Three sockets sit in a recess low on a robot's back. Keep dust and small fingers out of it with something a parent can open by nail and cannot lose.

Datum: the centre of the recess's floor, x across, to the left as one faces the recess, y up. The recess is 48 × 18 mm at its floor with 3 mm corners and widens outwards by 1° on each side. The body's skin is curved, so at mid-height the depth is about 7.5 mm in the middle and 4.5 mm at the ends. The skin also leans: the depth is only about 2 mm at the lower corners and about 9.5 mm at the middle of the upper edge. The floor is 2 mm thick and has a 2.34 mm hole at (17, 4.5), with at least 20 mm free behind it. Its other openings are 12 × 12 mm at (-15, 1.1) for the power plug, 11.2 × 8.6 mm at (-1, -4.1) for a micro USB plug and 14 × 5 mm at (13.5, -4.4) for a memory card. The table lies 29 mm below the datum. When open, the piece must hang clear of the plugs.

It is opened daily in a dry room. There is no load but the pull of a hand. 30,000 a year; the colour should match a white body.

Something that seals by squeeze, hinges by stretch and survives daily pulling points to silicone, pressed in a heated mould.

The outline is 48.6 × 18.6 mm, 0.3 mm oversize on each side at the floor and, as the recess widens, about 0.17 mm at the skin in the middle, so it grips the recess without a catch. Its outer face follows the body's skin. A solid block would be too stiff to squeeze in, so I hollow it from behind: 1.5 mm remains at the face and 2.1 to 2.2 mm round the edge. A ledge 14 mm wide stands 1.2 mm proud for a nail.

The tether is part of the same moulding, a 2.4 mm stem at (17, 4.5). It ends in a barb 3.6 mm across with a tapered nose, which is to be pulled once through the 2.34 mm hole and stay. A nose that ended in a 1.6 mm tip would leave nothing to pull: it jams after 1 mm, inside a floor 2 mm thick, and so soft a stem buckles when pushed. So the nose runs out into a tail 2 mm thick and 15 mm long. The tail slips through the hole until about 13.5 mm of it stands behind the floor; it is drawn through from inside before the body is closed, and then cut off at the nose. With 12 mm of stem and a 2 mm floor, about 10 mm can be drawn out to swing the piece aside; whether it then clears plugs and card must be tested.

CAD program (CadQuery, mm):

```python
"""Port plug. Flush with the back, a tight fit in the bay, and captive on a barbed stem.

The origin is the centre of the recess's floor; y is up and z points into the body, so the visible face lies at negative z.
"""

from math import radians, tan
import cadquery as cq

DRAFT = 1.0
EGG = [(84, 5), (93, 19), (99, 44), (102, 82), (98, 120), (87, 150), (70.5, 175), (50.8, 191)]  # radius, height
PORT_BAY, PORT_Z, PORT_FLOOR, TETHER_AT, TETHER = (48, 18), 29, 88.5, (17, 4.5), 2.4


def block(x, y, at, tip, root, draft=DRAFT):
    """A drafted rib or lug, x by y at its tip."""
    grow = abs(root - tip) * tan(radians(draft))
    return (
        cq.Workplane("XY", origin=(*at, tip))
        .rect(x, y)
        .workplane(offset=root - tip)
        .rect(x + 2 * grow, y + 2 * grow)
        .loft(ruled=True)
    )


def egg_line(inset=0):
    """Points on the body's profile, or on the line so far inside it."""
    if not inset:
        return EGG
    line = cq.Edge.makeSpline([cq.Vector(r, z, 0) for r, z in EGG])
    points = []
    for k in range(17):
        p, t = line.positionAt(k / 16), line.tangentAt(k / 16)
        points.append((p.x - t.y * inset, p.y + t.x * inset))
    return points


def port_skin(inset=0):
    """The body's skin as the port plug sees it."""
    points = egg_line(inset)
    return (
        cq.Workplane("XY", origin=(0, -PORT_Z, PORT_FLOOR))
        .spline(points)
        .lineTo(0, points[-1][1])
        .lineTo(0, points[0][1])
        .close()
        .revolve(180, (0, 0, 0), (0, 1, 0))
    )


nail_rib = block(14, 2, (0, -5), -12, -4).intersect(port_skin(-1.2))  # for a nail
recess = block(PORT_BAY[0] - 4, PORT_BAY[1] - 4, (0, 0), -12, 0).intersect(port_skin(1.5))
boss = (
    cq.Workplane("XY", origin=(*TETHER_AT, 0))
    .circle(TETHER / 2)
    .extrude(-12)
    .intersect(port_skin(0.8))
)
stem = (
    cq.Workplane("XZ", origin=(*TETHER_AT, 0))
    .polyline([(0, 0), (TETHER / 2, 0), (TETHER / 2, 12), (TETHER / 2 + 0.6, 12.4), (1, 15), (1, 30), (0, 30)])
    .close()
    .revolve(360, (0, 0, 0), (0, 1, 0))
)  # the tail beyond 15 draws the barb through, then is cut off

plug = (
    cq.Workplane("XY")
    .rect(PORT_BAY[0] + 0.6, PORT_BAY[1] + 0.6)
    .extrude(-12)
    .edges("|Z")
    .fillet(3.3)
    .intersect(port_skin())
    .union(nail_rib)
    .cut(recess)
    .union(boss)
    .union(stem)
)

result = plug
```
